- Fixed core of a direct-drive motor; a handheld camera stabiliser has three alike.
- Datum: motor axis; z = 0 at the housing's rim, positive toward the rotor.
- Housing: bore 49.2 mm, shoulder at z = −20.3 with a 39.6 mm opening, three 2.7 mm holes at radius 22, 120° apart.
- Two 15 × 24 × 5 angular contact bearings of 25°, back to back, outer faces at z = −1 and −20.3. A ground 9.3 mm spacer parts their inner rings.
- Stator: bore 27.44 mm, from z = −16 to −2.2, with a key slot for a 2 mm pin at radius 14.8. Its windings reach down to z = −17.2, between radii 16.6 and 19.6.
- In two of the three motors a longer key pin also stops a lug of the rotor; one of the two needs it 120° round from the other.
- Driver board: 38 mm across, face at z = −23.3, 2.2 mm holes at radius 16.2, 120° apart.
- Phase leads pass to the board at radius 16.6.
- Magnets run 0.3 mm outside the stator; their ring reaches down to z = −15.6.
- Load: 11.2 N m across the axis.
- 60,000 a year.

The bearings' load centres lie about 23 mm apart, so 11.2 N m loads each with some 480 N. Their seats must be true to each other and to the stator, or the 0.3 mm gap closes on one side. I die-cast the carrier in A380 and turn boss, bearing seats and ears.

The boss is 27.4 mm across, which leaves 1.7 mm of wall round the front bearing and 1.55 mm at the rear seat's undercut. Between the seats stands a 21.6 mm bore whose two shoulders are 9.3 mm apart, like the spacer. That distance sets the preload, so both are cut in one chucking. An undercut at the rear shoulder lets the grooving tool finish the corner.

The flange is a rounded triangle that runs out into three 8 mm ears. They are turned to 49.12 mm to centre the part in its housing, and are 4.1 mm thick for the M2.5 threads.

Three posts hold the driver board. Two reamed holes give a choice of place for the key pin.

The model, in FreeCAD:

```python
"""Carrier. Holds the stator on its boss and a bearing at each end of its bore; its flange runs out into three ears, which centre it in the drum."""

import math
import FreeCAD as App
import Part
from FreeCAD import Vector

DRAFT = 1
CORE_DRAFT = 2
INCH_THREAD = 6.35  # 1/4-20 UNC, ISO 1222
PITCH = {2: 0.4, 2.5: 0.45, 3: 0.5, 4: 0.7, INCH_THREAD: 1.27}
TAP_DRILL = {2: 1.6, 2.5: 2.05, 3: 2.5, 4: 3.3, INCH_THREAD: 5.1}
DOWEL_PRESS = 0.02  # hardened m6 pins stand in holes reamed this much smaller
UP = Vector(0, 0, 1)
DRUM_BORE = 49.2
SEAT_Z = -20.3
BEARING_D = 24
BEARING_W = 5
BOSS_D, BOSS_TOP, SHOULDER_D, FLANGE_D, FLANGE_TOP, EAR_TOP, EAR_W = 27.4, -1, 21.6, 39.2, -17.5, -16.2, 8
EAR_R = 22
EAR_ANGLES = (60, 180, 300)
STEP_R, STEP_TOP = 16.3, -16
KEY_R, KEY_ANGLES, LEAD_AT = 14.8, (270, 30), (16.6, 210)
POST_R = 16.2
POST_ANGLES = (0, 120, 240)
DRIVER_Z = -23.3


def sin(degrees):
    return math.sin(math.radians(degrees))


def cos(degrees):
    return math.cos(math.radians(degrees))


def tan(degrees):
    return math.tan(math.radians(degrees))


def polar(r, angle):
    return r * cos(angle), r * sin(angle)


def outline(corners, z, inset=0):
    """Closed wire at height z round convex corners (x, y, radius), moved in by inset."""
    points, stops, edges = [Vector(x, y, z) for x, y, _ in corners], [], []
    for k, p in enumerate(points):
        a, b = (points[k - 1] - p).normalize(), (points[(k + 1) % len(points)] - p).normalize()
        half, r = math.degrees(a.getAngle(b)) / 2, corners[k][2] - inset
        inward = (a + b).normalize()
        p = p + inward * (inset / sin(half))
        stops.append((p + a * (r / tan(half)), p + inward * (r / sin(half) - r), p + b * (r / tan(half))))
    for k, (start, middle, end) in enumerate(stops):
        edges.append(Part.Arc(start, middle, end).toShape())
        edges.append(Part.LineSegment(end, stops[(k + 1) % len(stops)][0]).toShape())
    return Part.Wire(edges)


def drafted(corners, z0, z1, taper):
    """Solid on the outline of corners, narrowing from z0 up to z1."""
    return Part.makeLoft([outline(corners, z0), outline(corners, z1, (z1 - z0) * tan(taper))], True, True)


def drafted_disc(d, at, z0, z1, taper):
    """Round solid of diameter d at z0, narrowing towards z1."""
    height = abs(z1 - z0)
    return Part.makeCone(d / 2, d / 2 - height * tan(taper), height, Vector(*at, z0), Vector(0, 0, z1 - z0))


def spun(corners):
    """Revolves corners (r, z) about the z axis."""
    points = [Vector(r, 0, z) for r, z in corners]
    return Part.Face(Part.makePolygon(points + points[:1])).revolve(Vector(0, 0, 0), UP, 360)


def bore(at, d, depth, thread=0):
    """Drilled hole, upwards; depth is that of the full diameter. A thread is plain, at its major diameter, and thread deep."""
    r, core = d / 2, (TAP_DRILL[d] if thread else d) / 2
    step = [(r, thread), (core, thread)] if thread else []
    return spun([(0, 0), (r, 0), *step, (core, depth), (0, depth + core / tan(59))]).translated(Vector(*at))


def tapped(at, d, thread):
    return bore(at, d, thread + 2 * PITCH[d], thread)


CARRIER_BORES = [
    *(tapped((*polar(EAR_R, a), SEAT_Z), 2.5, 5.2) for a in EAR_ANGLES),
    *(tapped((*polar(POST_R, a), DRIVER_Z), 2, 8.2) for a in POST_ANGLES),
    *(bore((*polar(KEY_R, a), SEAT_Z), 2 - DOWEL_PRESS, 5.2) for a in KEY_ANGLES),
    bore((*polar(*LEAD_AT), SEAT_Z), 3, 4.6),
]
BEARING_SEAT_R = (BEARING_D - 0.01) / 2  # K7
REAR_SHOULDER, UNDERCUT_D, UNDERCUT_W = SEAT_Z + BEARING_W, 24.3, 0.9  # the rear seat ends in an undercut
CARRIER_BORE = [(BEARING_SEAT_R + 0.3, BOSS_TOP), (BEARING_SEAT_R, BOSS_TOP - 0.3), (BEARING_SEAT_R, BOSS_TOP - BEARING_W), (SHOULDER_D / 2, BOSS_TOP - BEARING_W),
                (SHOULDER_D / 2, REAR_SHOULDER), (UNDERCUT_D / 2, REAR_SHOULDER), (UNDERCUT_D / 2, REAR_SHOULDER - UNDERCUT_W), (BEARING_SEAT_R, REAR_SHOULDER - UNDERCUT_W),
                (BEARING_SEAT_R, SEAT_Z + 0.3), (BEARING_SEAT_R + 0.3, SEAT_Z)]
PILOT_R, CARRIER_WAIST = DRUM_BORE / 2 - 0.04, REAR_SHOULDER - 0.4
machined = True

lobe = [(PILOT_R + 0.5, -EAR_W / 2, 1), (PILOT_R + 0.5, EAR_W / 2, 1), (*polar(FLANGE_D / 2 + 0.5, 60), FLANGE_D / 2)]
flange = [(x * cos(a) - y * sin(a), x * sin(a) + y * cos(a), r) for a in EAR_ANGLES for x, y, r in lobe]
carrier = drafted(flange, SEAT_Z, FLANGE_TOP, CORE_DRAFT)
ear = drafted([(19.75, -EAR_W / 2, 1), (PILOT_R + 0.3, -EAR_W / 2, 1), (PILOT_R + 0.3, EAR_W / 2, 1), (19.75, EAR_W / 2, 1)],
              FLANGE_TOP, EAR_TOP, CORE_DRAFT)
ears = [ear.rotated(Vector(0, 0, 0), UP, a) for a in EAR_ANGLES]
posts = [drafted_disc(4.4, polar(POST_R, a), SEAT_Z, DRIVER_Z, CORE_DRAFT) for a in POST_ANGLES]
step = drafted_disc(2 * STEP_R + 0.2, (0, 0), FLANGE_TOP, STEP_TOP, 4)
carrier = carrier.multiFuse([*ears, *posts, step]).removeSplitter()
if machined:
    boss = spun([(0, STEP_TOP), (BOSS_D / 2, STEP_TOP), (BOSS_D / 2, BOSS_TOP - 0.4), (BOSS_D / 2 - 0.4, BOSS_TOP), (0, BOSS_TOP)])
    carrier = carrier.fuse(boss).removeSplitter()
    carrier = carrier.cut(spun([(0, BOSS_TOP), *CARRIER_BORE, (0, SEAT_Z)]))
    carrier = carrier.common(Part.makeCylinder(PILOT_R, 30, Vector(0, 0, DRIVER_Z)))
    carrier = carrier.cut(CARRIER_BORES)
else:
    carrier = carrier.fuse(drafted_disc(BOSS_D + 1.2, (0, 0), STEP_TOP, BOSS_TOP, DRAFT)).removeSplitter()
    carrier = carrier.cut(spun([(0, BOSS_TOP), (11.6, BOSS_TOP), (11.4, -5.6), (10.6, -5.6), (10.3, CARRIER_WAIST), (11.4, CARRIER_WAIST), (11.6, SEAT_Z), (0, SEAT_Z)]))

result = carrier.removeSplitter()
Part.show(result)
```
